Inside a robot's nose, a small computer sits above the camera that it serves. One shelf carries both. Datum: the shelf's centre.
- Below: four pillars with M4 threads at ±34 mm both ways.
- Camera: hangs underneath, 34 × 34 mm, 45 g, two M3 threads at x ±12, y 0.
- Computer: on top, 100 × 64 mm, 110 g, M3 holes 4.5 mm in from each edge at the corners. It needs air and room for screw heads beneath it.
- The shelf is screwed down first, the computer after it, all from above.
- Vibration from tracks on glass edges. 2,500 a year.

The load is only 155 g, so a flat plate will do: 2 mm aluminium, laser cut, 112 × 88 mm with rounded corners. It weighs about 50 g, a third of the same plate in steel.

The computer's holes come at ±45.5 and ±27.5 mm. There I press in threaded standoffs, 8 mm high, in 4.2 mm holes. They cannot turn, so the fitter needs no spanner under the shelf, and they lift the board well over the 2.2 mm heads of the pillar screws.

The pillar holes are 4.5 mm and the camera's two are 3.4. The camera's screws also go in from above, before the computer covers them. About 8 mm of plate remains outside the outermost holes on every side.

The model, in FreeCAD:

```python
"""Camera shelf."""

import FreeCAD as App
import Part
from FreeCAD import Vector

SIDES = (1, -1)  # right, left
CLEAR = {3: 3.4, 4: 4.5, 5: 5.5, 6: 6.6, 8: 8.4}  # clearance holes by thread
STANDOFF_D = 4.2
DECK_T = 2
BOARD_EDGE = 4.5
CAMERA_SCREW_X = 12
CAMERA_SPOTS = [(a * 34, b * 34) for a in SIDES for b in SIDES]
SHELF_W = 112
SHELF_L = 88
COMPUTER_W, COMPUTER_L = 100, 64


def corners_of(width, length):
    """The four screw holes of a board."""
    return [(a * (width / 2 - BOARD_EDGE), b * (length / 2 - BOARD_EDGE)) for a in SIDES for b in SIDES]


def drill(piece, spots, diameter, depth):
    """Holes from a plane into the piece."""
    return piece.cut([Part.makeCylinder(diameter / 2, depth, Vector(x, y, 0)) for x, y in spots])


shelf = Part.makeBox(SHELF_W, SHELF_L, DECK_T, Vector(-SHELF_W / 2, -SHELF_L / 2, 0))
shelf = shelf.makeFillet(4, [e for e in shelf.Edges if e.BoundBox.ZLength > DECK_T / 2])
shelf = drill(shelf, CAMERA_SPOTS, CLEAR[4], DECK_T)
shelf = drill(shelf, corners_of(COMPUTER_W, COMPUTER_L), STANDOFF_D, DECK_T)
shelf = drill(shelf, [(s * CAMERA_SCREW_X, 0) for s in SIDES], CLEAR[3], DECK_T)

result = shelf
Part.show(result)
```
